- Carries the rear shells and the charging unit of an indoor delivery robot, over its rear castors. 300 a year.
- Datum: centre line, mid-length (y rearwards), floor.
- Stands on a steel base plate, top 34 high: up to x ±256 for y 128 to 162, then a tongue x ±50 to y 334. Two side frames at x ±110 to 113 end at y 136 and are joined to it.
- Shell blocks bear from below at height 100, with M4 screws at (±135, 317), (±257, 235) and (±258, 180).
- The charging unit stands at height 104, with M4 screws at (±59, 327). Pressing on the dock gives 240 N forward, 145 high.
- Castor arms swing up and down through this level at x ±139 to 211, back to y 279. Their castors swivel below within 68 of (±175, 238).
- Body outline: 560 wide, rear arc R850 to y 350. Shells take the outer 7.
- Wet floors.

It is a table between two fixed heights, 34 and 104, so I bend it from one 4 mm S235 sheet: the top, a web at y 136 and a leg at y 328. It can be welded to the steel base and coated with it.

The feet go only where there is plate. The leg is 84 wide on the 100 wide tongue and clear of the swivelling castors. The web stands in three pieces, because two ways, x 134 to 218 and back to y 286, let the castor arms swing with at least 5 mm at each side.

The dock's push tips the bridge with 240 × 111 / 192 = 140 N up and down at web and leg. Even if the middle web took all the push alone, it would see 240 × 66 / 715 = 22 MPa.

The top stays 10 mm inside the body's outline, clear of the shells. Its eight M4 threads are tapped straight into the 4 mm sheet.

The model, in CadQuery:

```python
"""Rear bridge. Drawn half a turn round from the brief's datum, with its rear toward -y; z = 0 lies 100 above the floor."""

import math
import cadquery as cq

SIDES = (-1, 1)  # left, right
WIDTH, LENGTH = 560, 700
FRONT_R, CORNER_R = 850, 60
SEAM_Y = 215  # the side shells meet the front and rear shells here
DRAFT = 3
PLATE_Z, PLATE_T = 30, 4  # bottom plate, bridges, deck and roof are all this thick
WEB_Y, WEB_W, LEG_Y, LEG_W = 136, 500, 328, 84  # each bridge stands on a web and a leg
ROCKER_WAY_XS, ROCKER_WAY_Y = (134, 218), 286  # the rockers swing through the rear bridge
BRIDGE_WINDOW = (170, 90)
BRIDGE_WINDOW_Y = 202
BRIDGE_INSET = 10
CASTOR_H = 100
CHARGE_Y = 327
CHARGE_PITCH = 118
BLOCK_INSET = 22
SKIRT_BLOCK_X = 135
SKIRT_BLOCK_Y = 235
SIDE_BLOCK_Y = 180


def tan(degrees):
    return math.tan(math.radians(degrees))


def front_y(x, inset=0):
    return FRONT_R - LENGTH / 2 - math.sqrt((FRONT_R - inset) ** 2 - x * x)


def side_x(y, inset=0):
    return WIDTH / 2 - inset - max(abs(y) - SEAM_Y, 0) * tan(DRAFT)


def rounded(width, length, radius, x, y):
    """A cutter for a rounded opening in the top, centred on x, y."""
    return (
        cq.Workplane("XY", origin=(x, y, 0))
        .rect(width, length)
        .extrude(PLATE_T)
        .edges("|Z")
        .fillet(radius)
    )


bend, foot = 2 * PLATE_T, PLATE_Z + PLATE_T - CASTOR_H


def bent(y, way, left, right):
    """A strip bent down from the top to an inside radius of PLATE_T; its outside is at y and the top lies toward way."""
    return (
        cq.Workplane("YZ", origin=(left, 0, 0))
        .moveTo(y + way * 2 * bend, PLATE_T)
        .lineTo(y + way * bend, PLATE_T)
        .tangentArcPoint((y, PLATE_T - bend), relative=False)
        .lineTo(y, foot)
        .lineTo(y + way * PLATE_T, foot)
        .lineTo(y + way * PLATE_T, PLATE_T - bend)
        .tangentArcPoint((y + way * bend, 0), relative=False)
        .lineTo(y + way * 2 * bend, 0)
        .close()
        .extrude(right - left)
    )


inner, outer = ROCKER_WAY_XS

# The top; its underside lies on z = 0
half, run = WIDTH / 2 - BRIDGE_INSET, LENGTH / 2
right_side = [(half - run * tan(DRAFT), -SEAM_Y - run), (half, -SEAM_Y), (half, -WEB_Y - bend)]
rear = (
    cq.Workplane("XY")
    .polyline(right_side + [(-x, y) for x, y in reversed(right_side)])
    .close()
    .extrude(PLATE_T)
    .intersect(
        cq.Workplane("XY", origin=(0, FRONT_R - LENGTH / 2, 0))
        .circle(FRONT_R - BRIDGE_INSET)
        .extrude(PLATE_T)
    )
    .edges("|Z")
    .edges("<Y")
    .fillet(CORNER_R - BRIDGE_INSET)
)
rear = rear.cut(rounded(LEG_W + 2 * bend, 60, 2, 0, bend + PLATE_T - LEG_Y - 30))  # bend relief
rear = rear.cut(rounded(*BRIDGE_WINDOW, 10, 0, -BRIDGE_WINDOW_Y))
for side in SIDES:
    rear = rear.cut(
        rounded(outer - inner, LENGTH / 2, 8, side * (inner + outer) / 2, LENGTH / 4 - ROCKER_WAY_Y)
    )

# Screw holes for the skirt blocks, side blocks and charge contacts
screws = [
    (side * x, y)
    for side in SIDES
    for x, y in (
        (SKIRT_BLOCK_X, front_y(SKIRT_BLOCK_X, BLOCK_INSET)),
        (side_x(SKIRT_BLOCK_Y, BLOCK_INSET), -SKIRT_BLOCK_Y),
        (side_x(SIDE_BLOCK_Y, BLOCK_INSET), -SIDE_BLOCK_Y),
        (CHARGE_PITCH / 2, -CHARGE_Y),
    )
]
rear = rear.cut(cq.Workplane("XY").pushPoints(screws).circle(4 / 2).extrude(PLATE_T))

# Webs and leg
for left, right in ((-WEB_W / 2, -outer), (-inner, inner), (outer, WEB_W / 2)):
    rear = rear.union(bent(-WEB_Y, -1, left, right))
rear = rear.union(bent(-LEG_Y, 1, -LEG_W / 2, LEG_W / 2))

result = rear
```
